The upper run of a rubber track rests on a roller, and a bracket at each end must carry its fixed axle from a 40 mm square rail below. Measured from the roller's axis, the rail's middle is 94 mm lower and has M10 bolts 57 and 121 mm further forward; the axle's end, with an M10 thread, and the rail's side face leave exactly 6 mm between them across the vehicle. A bracket carries about 150 N up or down and is splashed with mud, and 800 are needed a year.

The 6 mm gap between axle and rail settles both thickness and form: a flat plate that fills it, with no bends or spacers. It is laser-cut from S235 and powder coated.

Because the bolts lie ahead of the roller, the plate has a long foot along the rail and an arm that slants up and back to the axle. The load acts 89 mm from the middle of the two bolts, which are 64 mm apart, so it turns the plate with 150 x 89 / 64 = 210 N at each. That is little for M10.

All three holes are 11 mm, enough play to line up the axle before tightening. The outline's corners are rounded by 12 mm, and a 30 mm hole lightens the plate where foot and arm meet. The same plate fits both ends of the roller.

The part in build123d (millimetres):

```python
"""Roller bracket."""

from build123d import *

CLEAR = {3: 3.4, 4: 4.5, 5: 5.5, 6: 6.6, 8: 9, 10: 11, 12: 13}  # ISO 273
AXLE_Z = 300
SPROCKET_R = 105
UNDERSIDE = 216
RAIL = 40
ROLLER_R = 75
ROLLER_Y = 72
ROLLER_BOLT_Y = (-49, 15)
ROLLER_Z = AXLE_Z + SPROCKET_R - ROLLER_R


def rounds(spots, d):
    """Round holes in a sketch."""
    with Locations(*spots):
        Circle(d / 2, mode=Mode.SUBTRACT)


foot = UNDERSIDE + 3 - ROLLER_Z
with BuildPart() as p:
    with BuildSketch(Plane.YZ) as s:
        Polygon((-170, foot), (-38, foot), (-38, -68), (26, 2), (-2, 24), (-60, -22), (-170, -52), align=None)
        fillet(s.vertices(), 12)
        rounds([(0, 0)] + [(y - ROLLER_Y, UNDERSIDE + RAIL / 2 - ROLLER_Z) for y in ROLLER_BOLT_Y], CLEAR[10])
        rounds([(-62, -52)], 30)
    extrude(amount=3, both=True)

result = p.part
```
